One pin design has to serve two joints in a robot's suspension bracket, whose cheeks are 3 mm thick, 62 mm apart over their outsides, and bored 8 mm. In the first joint a wheel arm turns on two 8 mm bushes, centred 22 mm either side of the bracket's middle, and tilts the pin with up to 43 N·m. In the second, a spring unit's eye, 17.6 mm wide, is centred 12 mm in from the outer face of the cheek where the pin enters; it loads the pin with up to 280 N and must be kept from sliding toward the far cheek. The arm rocks through about 16 degrees in all and the spring unit through about 12, near a wet floor, and both joints must come apart for service. The robots use 2,400 pins a year.

Two joints with one pin means the pin carries the retaining features of both. It has a 12 mm head and two grooves for standard 7 mm clips. The groove 62.8 mm from the head holds the arm's pin behind the far cheek with 0.8 mm of play. The one at 21.1 mm holds a clip beside the spring unit's eye. In the arm's joint that second groove lies unused between the bushes.

The shank is 7.95 mm in diameter, 0.05 under the holes. At the arm, each cheek reacts with 43 / 0.059 = 729 N, 7.4 mm from the bush's centre. That is 5.4 N·m, or about 110 MPa. Under the spring unit the worst place is the clip groove, 7 mm in diameter, with about 57 MPa.

I turn it from quenched and tempered 420 stainless bar, which resists wear and damp, and passivate it. A tapered tip helps it through the bushes.

The part in CadQuery (millimetres):

```python
"""Pivot pin."""

import cadquery as cq

PIN_D = 8
PIN_PLAY = 0.05
PIN_GROOVE = 7
PIN_CLIP_T = 0.9
BRACKET_IN = 88
BRACKET_OUT = 150
SHOCK_X = 138
TOP_W = 17.6

BRACKET_HALF = (BRACKET_OUT - BRACKET_IN) / 2
PIN_R = (PIN_D - PIN_PLAY) / 2
PIN_GRIP = 2 * BRACKET_HALF + 0.8
PIN_END = -PIN_GRIP - 3
PIN_OUTSIDE = [(PIN_R - 0.6, PIN_END), (PIN_R, PIN_END + 1), (PIN_R, 0), (6, 0), (6, 2)]
PIN_SLOT = PIN_CLIP_T + 0.05
PIN_CLIPS = (PIN_GRIP, BRACKET_OUT - SHOCK_X + TOP_W / 2 + 0.3)  # from the head: the arm's pin has its clip behind the bracket, the spring unit's beside the eye

pin = (
    cq.Workplane("XZ")
    .polyline([(0, PIN_END)] + PIN_OUTSIDE + [(0, 2)])
    .close()
    .revolve(360, (0, 0), (0, 1))
)
for grip in PIN_CLIPS:
    groove = (
        cq.Workplane("XY", origin=(0, 0, -grip - PIN_SLOT))
        .circle(PIN_D)
        .circle(PIN_GROOVE / 2)
        .extrude(PIN_SLOT)
    )
    pin = pin.cut(groove)  # DIN 6799 7

result = pin
```
